The toy camera on a small quadcopter's nose needs a pale disc that looks like a lens; it has no optical job. It drops into a seat in a red ABS ball. Measured from the seat's flat floor, the seat widens as a cone from 7.2 mm across to 10 mm at a height of 0.9 mm, where a flat rim surrounds it. Nothing lies in front of it. It is touched by fingers when the ball is tilted, and must stay in when the 62 g craft falls on its nose from 2 m. One goes on each craft, 200,000 a year.

Nothing passes through this disc, so it can be opaque and solid. I choose pale ABS, which glues well to the ABS ball, and injection mould it with a gate on its rim.

The back copies the seat: a flat 7.2 mm across and a cone that opens to 10 mm over 0.9 mm. The cone centres the disc and gives the glue a broad face. Above the seat a straight edge stands out by 0.4 mm. Without it the disc would run out to a sharp rim at the cone's top, which would fill badly. The front is domed by 0.3 mm to look like glass, which makes the disc 1.6 mm thick at the middle.

The part in CadQuery (millimetres):

```python
"""Lens."""

import math
import cadquery as cq

DRAFT = 1.0
LENS_D = 10
LENS_T = 0.9
LENS_CONE = 57
LENS_PROUD, LENS_DOME = 0.4, 0.3  # the lens's edge stands out so that it fills


def lean(height, angle=DRAFT):
    """How far a drafted face moves in over that height."""
    return height * math.tan(math.radians(angle))


r, face = LENS_D / 2, LENS_T + LENS_PROUD
top = face + LENS_DOME
dome_r = (r**2 + LENS_DOME**2) / (2 * LENS_DOME)

result = (
    cq.Workplane("XZ")
    .moveTo(0, top)
    .lineTo(0, 0)
    .lineTo(r - lean(LENS_T, LENS_CONE), 0)
    .lineTo(r, LENS_T)
    .lineTo(r, face)
    .threePointArc((r / 2, top - dome_r + math.sqrt(dome_r**2 - (r / 2) ** 2)), (0, top))
    .close()
    .revolve(360, (0, 0, 0), (0, 1, 0))
)
```
